One part holds the depth encoder and two ram sensors beside a press brake's cylinder. Positions are in mm rearward and up from the worm shaft's axis; "off" means off the flat mounting face.

- The face has M10 threads at (−22, −193), (−22, −127), (85, −193) and (85, −127).
- The encoder sits on the shaft, its ears 23 off. Its M2.5 screws are 31.5 above and below the axis. Its 26 mm collar reaches in to 14.5 off.
- A 68 mm bearing cap round the shaft stands 6 off, and its screw heads 10.
- The ram's flag, 7 to 10 off, travels between heights −436 and −257.
- Two M18 sensors face it across 2 mm, their noses 8 mm long. The top one, at (30, −260), adjusts 5 mm either way.
- The other, at (30, −414.5), mutes the light curtain. It may be set up to 10 mm lower, never higher.
- 150 a year.

The encoder and the sensors stand well off the cylinder, but the screws lie on it. A strip of 3 mm DC01, 135 mm wide, laser cut and bent four times, gives both levels in one piece. It is zinc plated.

The middle lies flat on the cylinder. Both ends stand off with 20 mm behind them. At the top that covers the bearing cap, 10 mm with its screw heads, and the encoder's collar, which passes through a 32 mm hole. At the bottom it adds up as 10 mm to the flag's outer face, 2 mm of gap and 8 mm of sensor nose. The lower step begins 19 mm above the flag's highest point.

The sensors sit in upright slots 18.5 mm wide. The top one's slot runs 5 mm both ways. The muting sensor's slot ends at its highest permitted place, so nobody can set the curtain to mute at a wider gap.

The model, in CadQuery:

```python
"""Sensor plate. x = 0 on the mounting face, y rearward, z up; the worm shaft's axis lies at y = 80, z = 2095."""

import cadquery as cq

SIDES = (-1, 1)  # below and above the shaft
CLEAR = {3: 3.4, 4: 4.5, 5: 5.5, 6: 6.6, 8: 9, 10: 11, 12: 13.5, 16: 17.5, 24: 26, 30: 32}
ENCODER_PCD = 63  # circle of the screws
SENSOR_D = 18  # thread
CYLINDER_X = 1258
BARREL_W = 230
SIDE_SCREWS = [(y, z) for y in (58, 165) for z in (1902, 1968)]
MODULE = 3
WHEEL_TEETH = 40
WORM_D = 40
WORM_Y = (MODULE * WHEEL_TEETH + WORM_D) / 2
WORM_Z = 2095
ENCODER_PLATE_X = CYLINDER_X + 138
RAM_SENSOR_Y, RAM_SENSOR_Z = 110, (1835, 1680.5)  # the top of the stroke; the slow-down and mute point, with the punch 6 above the die, where no finger fits
RAM_SENSOR_SLOTS = ((-5, 5), (-10, 0))  # the mute sensor stands at the top of its slot, and can't be set to a wider gap

step = ENCODER_PLATE_X - CYLINDER_X - BARREL_W / 2
t = 3  # sheet, and the inside radius of its bends
top = WORM_Z + 45

# the folded sheet, from y = 45 to 180
near = [(step, 1650), (step, 1860), (t, 1860), (t, 2010), (step, 2010), (step, top)]
far = [(step - t, 1650), (step - t, 1857), (0, 1857), (0, 2013), (step - t, 2013), (step - t, top)]
plate = cq.Workplane("XZ", origin=(0, 180, 0)).polyline(near + far[::-1]).close().extrude(180 - 45)

# bends
inside = [far[1], near[2], near[3], far[4]]
outside = [near[1], far[2], far[3], near[4]]
for corners, radius in ((inside, t), (outside, 2 * t)):
    for x, z in corners:
        plate = plate.edges(cq.selectors.NearestToPointSelector((x, (45 + 180) / 2, z))).fillet(radius)

# screws to the side
plate = plate.copyWorkplane(cq.Workplane("YZ")).pushPoints(SIDE_SCREWS).circle(CLEAR[10] / 2).cutBlind(t)

# encoder
front = cq.Workplane("YZ", origin=(step, 0, 0))
plate = plate.copyWorkplane(front).pushPoints([(WORM_Y, WORM_Z)]).circle(32 / 2).cutBlind(-t)
plate = (
    plate.copyWorkplane(front)
    .pushPoints([(WORM_Y, WORM_Z + s * ENCODER_PCD / 2) for s in SIDES])
    .circle(2.5 / 2)
    .cutBlind(-t)
)

# slots of the ram's sensors
for z, (below, above) in zip(RAM_SENSOR_Z, RAM_SENSOR_SLOTS):
    plate = (
        plate.copyWorkplane(front)
        .pushPoints([(RAM_SENSOR_Y, z + (below + above) / 2)])
        .slot2D(above - below + SENSOR_D + 0.5, SENSOR_D + 0.5, 90)
        .cutBlind(-t)
    )

result = plate
```
